Two thrusters on a model submarine tilt together on one shaft across the hull. From the shaft's midpoint, each side has a bronze bush of 6.00 mm bore from 36.2 to 47.2 mm, then an O-ring 6 × 1.5 in an 8.4 mm gland to 49.2 mm. Each hub starts at 50.3 mm. From 55.1 mm its bore is a D with the flat 2.1 mm off the axis, facing down, and an M3 screw crosses it vertically at 59.5 mm, through plain 3.1 mm holes in the hub, with no nut. The thruster's wall begins at 63 mm and its axis lies at 77 mm. A crank 6 mm thick drops over the shaft from above, 29.3 mm to starboard; its slot is 5.04 mm wide, with an M3 screw running fore and aft. It turns the shaft ±45° with up to 0.9 N·m. A hand may lean 100 N on either thruster. Outer ends are wet; 10 a year.

The shaft's ends stand in water and it turns in bronze and under rubber, so it is stainless, ground to 5.96 mm: 17-4 PH, bought already aged to H1150, so that no heat treatment follows the cutting. It cuts more slowly than 303, which matters little at 10 a year. The 5.96 mm diameter gives 0.04 mm of play in the bushes. It is 125 mm long and ends 0.5 mm short of the thrusters.

Flats 8 mm long at both ends, 2 mm off the axis, suit the hubs' D-bores, with an M3 threaded cross hole in each, as the hub's holes are plain. A third flat, 6.5 mm long and turned 90° to face forward, leaves 4.98 mm across for the crank's slot. Its 3.1 mm hole takes the crank's screw. All flats are cut into the round, so the bare shaft still slides through both bushes.

With 100 N at 77 mm, the lever to the bush is 29.8 mm: 2.98 N·m and 143 MPa, against about 725 MPa yield. With the thrusters level, the crank's hole sees 160 MPa at most. When they are tilted 45°, that hole turns into the bending: 2.4 N·m there gives about 390 MPa. Stainless 303, with about 240 MPa yield, would give way there and might stay bent; 17-4 PH leaves a margin of 1.9 at the same sizes. The tilted case still needs a test.

CAD program (build123d, mm):

```python
"""Tilt shaft, of stainless steel 17-4 PH, H1150. The origin is its midpoint; Z runs along it to port, X forward and Y down, so PORT below stands for down."""

from build123d import *

SHAFT_BORE, SHAFT_D, SHAFT_END, SHAFT_FLAT, FLAT_LENGTH = 6, 5.96, 62.5, 2, 8
HUB_Y = 55.5
HUB_SCREW_AT = 4
HUB_SCREW_CLEAR = 3.1
BRACKET_Y = -5
CRANK_THICK = 6
HORN_FACE = 16.5
FORK_SIDE_PLAY = 0.25
JOURNAL = 2.2
LINK_SPACER = 1.3
HORN_Y = BRACKET_Y - HORN_FACE
CRANK_Y = HORN_Y - 2 * LINK_SPACER - JOURNAL  # the crank's inboard face
CRANK_MIDDLE = CRANK_Y - CRANK_THICK / 2
FORE = (1, 0, 0)
PORT = (0, 1, 0)
SIDES = (-1, 1)  # starboard, port


def half(*corners):
    """Half section of a round piece through (diameter, z) corners; (d, z, c) is chamfered, (d, z, r, "R") rounded."""
    with BuildSketch(Plane.XZ) as section:
        with BuildLine():
            Polyline([(d / 2, z) for d, z, *_ in corners], close=True)
        make_face()
        for d, z, *edge in corners:
            if edge:
                (fillet if edge[1:] else chamfer)(section.vertices().sort_by_distance((d / 2, z, 0))[0], edge[0])
    return section.sketch


def round_shaft():
    with BuildPart() as bar:
        revolve(half((0, -SHAFT_END), (SHAFT_D, -SHAFT_END, 0.4), (SHAFT_D, SHAFT_END, 0.4), (0, SHAFT_END)), Axis.Z)
    return bar.part


with BuildPart() as shaft:
    add(round_shaft())
    with Locations(*[(0, SHAFT_FLAT + 1, side * (SHAFT_END - FLAT_LENGTH / 2)) for side in SIDES]):
        Box(SHAFT_BORE, 2, FLAT_LENGTH, mode=Mode.SUBTRACT)
    with Locations(*[Plane((0, 0, side * (HUB_Y + HUB_SCREW_AT)), z_dir=PORT) for side in SIDES]):
        Cylinder(1.5, 2 * SHAFT_BORE, mode=Mode.SUBTRACT)
    with Locations((SHAFT_FLAT + 1, 0, CRANK_MIDDLE)):
        Box(2, SHAFT_BORE, CRANK_THICK + 2 * FORK_SIDE_PLAY, mode=Mode.SUBTRACT)
    with Locations(Plane((0, 0, CRANK_MIDDLE), z_dir=FORE)):
        Cylinder(HUB_SCREW_CLEAR / 2, 2 * SHAFT_BORE, mode=Mode.SUBTRACT)

result = shaft.part
```
